A 1.2 kg battery, 114 mm long, 140 mm wide and 40 mm high, must be held down in a robot's hull and kept from sliding lengthwise under knocks of 10 g. Its underside rests on foam 4 mm above the floor, and the foam pushes it up with about 170 N. From the battery's centre, two M4 studs stand 10 mm out of the floor at 73 mm to each end, a circuit board begins at 87 mm, and the lid is 19 mm above the battery. It must come off with a spanner when the battery is changed; 300 a year.

The part has to press down and also stand in front of both ends, so it is a bridge: one strip of 2 mm 5052-H32 aluminium, 30 mm wide, cut by laser and folded four times.

Its top lies on the battery, and its legs stand 2.5 mm from the ends, which lets packs vary in length. The feet reach 81.5 mm from the centre, short of the board. Their 5.5 mm holes over M4 studs take up errors of folding.

Foam and a 10 g knock together lift with 170 + 118 = 288 N, or 144 N a leg. The stud is 12.5 mm outside the leg, so the foot bends by 1.8 N m. On the 24.5 mm of sheet left beside the hole that is 110 MPa, below the alloy's yield of at least 160 MPa.

The model, in CadQuery:

```python
"""Battery strap. x and y count from the battery's centre; z = 0 lies 28 mm below the floor on which the feet stand."""

import cadquery as cq

SHEET, BEND_R = 2, 2
BELLY_Z = 26
FLOOR_Z = BELLY_Z + SHEET
CLEAR = {2: 2.4, 3: 3.4, 4: 4.5, 5: 5.5}  # clearance holes
BATTERY = (114, 140, 40)
PAD_T = 6
PAD_SQUEEZE = 2
BATTERY_Z = FLOOR_Z + PAD_T - PAD_SQUEEZE
STRAP_W = 30
STRAP_PLAY = 2.5
STRAP_FOOT = 21
STUD_SPAN = 146
STRAP_SIDE, STRAP_TOP = BATTERY[0] / 2 + STRAP_PLAY + SHEET / 2, BATTERY_Z + BATTERY[2] + SHEET / 2

# the section's right half, with sharp bends
inner_x, outer_x = STRAP_SIDE - SHEET / 2, STRAP_SIDE + SHEET / 2
inner_top, outer_top = STRAP_TOP - SHEET / 2, STRAP_TOP + SHEET / 2
STRAP_HALF = [
    (inner_x, inner_top),
    (inner_x, FLOOR_Z),
    (STRAP_SIDE + STRAP_FOOT, FLOOR_Z),
    (STRAP_SIDE + STRAP_FOOT, FLOOR_Z + SHEET),
    (outer_x, FLOOR_Z + SHEET),
    (outer_x, outer_top),
]

strap = (
    cq.Workplane("XZ")
    .polyline(STRAP_HALF + [(-x, z) for x, z in STRAP_HALF[::-1]])
    .close()
    .extrude(STRAP_W / 2, both=True)
)

# bends: inside and outside radius
for x, z, radius in [
    (inner_x, inner_top, BEND_R),
    (outer_x, outer_top, BEND_R + SHEET),
    (outer_x, FLOOR_Z + SHEET, BEND_R),
    (inner_x, FLOOR_Z, BEND_R + SHEET),
]:
    for way in (-1, 1):
        strap = strap.edges(cq.selectors.NearestToPointSelector((way * x, 0, z))).fillet(radius)

# stud holes in the feet
stud_holes = (
    cq.Workplane("XY", origin=(0, 0, FLOOR_Z))
    .pushPoints([(way * STUD_SPAN / 2, 0) for way in (-1, 1)])
    .circle(CLEAR[5] / 2)
    .extrude(SHEET)
)

result = strap.cut(stud_holes)
```
